In a delta robot's rod pairs, tension springs hold the ball joints together, and each spring end needs an anchor on a small sheet-metal yoke. The spring has 2 mm wire, is 14.5 mm across outside and has plain, close-wound ends without hooks. The yoke's bridge is 1.2 mm thick and 12 mm wide, with a 4.5 mm hole on the spring's axis. The pull is 105 N in service and 141 N when a fitter spreads the rods; the robot works over food and is wiped down. With twelve in each robot, 1,200 are needed a year.

A spring without hooks has no sharp bend to break, but something must grip its coils. I let the coils themselves act as a nut: the plug has an outside thread of 12 mm with a 2 mm pitch, equal to the wire. The spring is 10.5 mm across inside, so the thread reaches 0.75 mm between the coils on each side.

Over 7 mm of length the plug holds about three turns. A 1 mm chamfer at the free end starts the first coil.

An M4 thread runs right through. An M4 × 8 screw from inside the yoke passes the 1.2 mm bridge and uses nearly all of it. The 12 mm diameter just covers the bridge's width.

It is turned from 304 bar, threaded and parted off in one go.

CAD program (CadQuery, mm):

```python
"""Spring plug. It stands on a yoke's bridge; the spring's end coils screw into its thread."""

import cadquery as cq

PLUG_THREAD, SPRING_PLUG_L = 12, 7                  # its pitch is the wire's diameter

result = (
    cq.Workplane("XY")
    .circle(PLUG_THREAD / 2)
    .extrude(SPRING_PLUG_L)
    .faces(">Z")
    .chamfer(1)
    .cut(cq.Workplane("XY").circle(4 / 2).extrude(SPRING_PLUG_L))
)
```
